Between a hydraulic rod and a camera cradle we need a small removable eye. It must come off, so that the rod can be ground from end to end.

Datum is the centre of the cradle's pin. The pin is 12 mm and turns in bushes in the cradle, so the eye needs none. The cradle's slot is 16.6 mm wide, with its floor 13 mm below the pin; the cradle swings 60° each way round the eye. The rod is 16 mm in diameter. Its end face stands 13 mm above the pin and is tapped M10, 16 mm deep.

The rod pushes with 6.5 kN and pulls with 2.3 kN in a stall, with 1.3 kN sideways in the plane of swing. It works in seawater. Thirty are needed each year.

A ball suits an eye that must swing close to a slot's floor: its outline is the same at every angle. With an 11 mm radius it clears the floor by 2 mm and leaves 5 mm of metal beside the 12 mm bore in the middle of the ball. At the cheeks only 1 mm is left outside the chamfer. Each side of the bore still has 63 mm² of section, and a pull puts 2300/(2 x 63) = 18 MPa on it.

It is 316, for seawater. Stud, neck and ball are turned in line; then two cheeks are milled 16 mm apart and the eye is cut. In the 16.6 mm slot that leaves 0.3 mm a side. Bearing on the pin, between the bore's chamfers, is 6500/(12 x 15) = 36 MPa. The bore's edges are chamfered for the pin.

The neck is 15 mm across and ends 13 mm from the pin, in a flat shoulder. Thrust goes through that shoulder into the rod, and not through the thread. The M10 stud is 13 mm long, with an undercut behind the thread so that the shoulder seats. Pulling puts 2300 N on the 7.9 mm undercut, or 47 MPa.

The sideways load bends the joint with 1300 x 13 = 16 900 N mm. A slack stud would take 350 MPa more from that, and with the pull this is beyond even cold-drawn 316 of 380 MPa proof. So the shoulder must stay shut. In a pull that takes a clamping force of 16 900/2.7 + 2300 = 8600 N, where 2.7 mm is the core radius of the ring of contact, 10 to 15 mm across. Wet thread and shoulder with anaerobic sealant, which also locks the thread: dry, 316 binds on 316, and the same torque gives only about half the force. Then tighten the stud with 20 N m, which gives about 10 kN. With the twist, that puts some 280 MPa on the undercut, so the eye must be turned from cold-drawn bar of 380 MPa proof.

CAD program (CadQuery, mm):

```python
"""Tilt eye, drawn upside down: the pin's centre is the origin, and neck and stud point to -Z, though the rod stands above the pin."""

import cadquery as cq

LEAD = 0.5  # lead-in chamfer
PITCH = {4: 0.7, 5: 0.8, 6: 1, 8: 1.25, 10: 1.5}  # ISO 261 coarse
TILT_PIN_D = 12
ROD_D = 16
ROD_THREAD = 10
ROD_STUD = 13
ROD_RELIEF = 2.5
TILT_LINK_D = 15
TILT_EYE_R = 11
TILT_EYE_NECK = 13


def relief_of(d, pitch):
    """The diameter of the undercut behind a male thread."""
    return round(d - 1.4 * pitch, 1)


def rod_stud():
    """The M10 stud of a rod or eye, from its shoulder on z = 0 down."""
    relief = cq.Workplane("XY").circle(relief_of(ROD_THREAD, PITCH[ROD_THREAD]) / 2).extrude(-ROD_RELIEF)
    thread = (
        cq.Workplane("XY")
        .workplane(offset=-ROD_STUD)
        .circle(ROD_THREAD / 2)
        .extrude(ROD_STUD - ROD_RELIEF)
        .faces("<Z")
        .chamfer(2 * LEAD)
    )
    return relief.union(thread)


radius = TILT_EYE_R
neck_d = TILT_LINK_D
neck = TILT_EYE_NECK
width = ROD_D
bore = TILT_PIN_D

eye = (
    cq.Workplane("XY")
    .sphere(radius)
    .intersect(cq.Workplane("XY").box(3 * radius, width, 3 * radius))
    .union(cq.Workplane("XY").circle(neck_d / 2).extrude(-neck))
    .union(rod_stud().translate((0, 0, -neck)))
    .cut(cq.Workplane("XZ").circle(bore / 2).extrude(width, both=True))
)
eye = eye.faces("|Y").edges(cq.selectors.RadiusNthSelector(0)).chamfer(LEAD)

result = eye
```
